Eight permanent magnets of a small motor need a carrier that joins them to the shaft and closes their magnetic circuit. Take z = 0 at the rear end of the magnets.

- Magnets: arcs of 37°, 25 mm long, inner radius 11.05 mm, outer radius 13.5 mm at their middle, 3.4 g each. They are bonded on from the rear and must all stop at z = 25. Their inner faces give about 1 T.
- Shaft: an 11.01 mm seat, partly knurled; its collar, 12 mm across, stops this piece at z = 26.
- Stator bore: 28 mm.
- Duty: 3,000 rpm, 0.6 N m at most, both ways.
- Wanted: 5,000 a year.

The magnets turn with the core, so the field in it is nearly steady and solid steel will do; there is no call for a stack of sheets. Free-cutting 11SMnPb30 is soft magnetically and quick to turn from bar. The bore is reamed in the same chucking as the magnet seat, so the two run true.

The seat is 22 mm across, which leaves 0.05 mm for the bond. Between it and the 11 mm bore lie 5.5 mm of steel. Half a pole's flux, about 7.1 x 25 mm² x 1 T / 2, passes through 5.5 x 25 mm², which gives 0.65 T, far from saturation.

A rim 24 mm across and 1 mm thick fills the space up to the shaft's collar and stops all eight magnets in one plane. It stays 1.5 mm below their crowns.

At 3,000 rpm a magnet pulls outward with only about 4 N, so the bond holds it without a sleeve. Chamfers of 0.4 mm lead the shaft and the magnets on, except in the bore at z = 26. There 0.4 mm is too much: it opens the bore to 11.8 mm, and the 12 mm collar then stops the core on a ring only 0.1 mm wide, which a burr or a broken edge can spoil. So the bore's chamfer at this end is 0.2 mm, which leaves a ring 0.3 mm wide and still leads the shaft in.

The model, in CadQuery:

```python
"""Rotor core. Back iron of the magnets, with a rim that stops them."""

import cadquery as cq

LEAD = 0.4  # lead-in chamfer of the bore and the magnet seat
COLLAR_LEAD = 0.2  # the bore's chamfer at the rim's end, small so that the shaft's 12 mm collar has a face to stop
SHEET_T, SHEETS = 0.5, 50
STACK_L = SHEET_T * SHEETS  # length of the magnets, equal to that of the stator's 50 sheets; this core is solid
CORE_D, CORE_BORE, CORE_RIM_D, CORE_RIM_T = 22, 11, 24, 1


core = (
    cq.Workplane("XY")
    .circle(CORE_D / 2)
    .extrude(STACK_L)
    .faces(">Z")
    .workplane()
    .circle(CORE_RIM_D / 2)
    .extrude(CORE_RIM_T)
    .faces(">Z")
    .workplane()
    .hole(CORE_BORE)
)
core = core.faces("<Z").edges().chamfer(LEAD)
core = core.faces(">Z").edges(cq.selectors.RadiusNthSelector(0)).chamfer(COLLAR_LEAD)

result = core
```
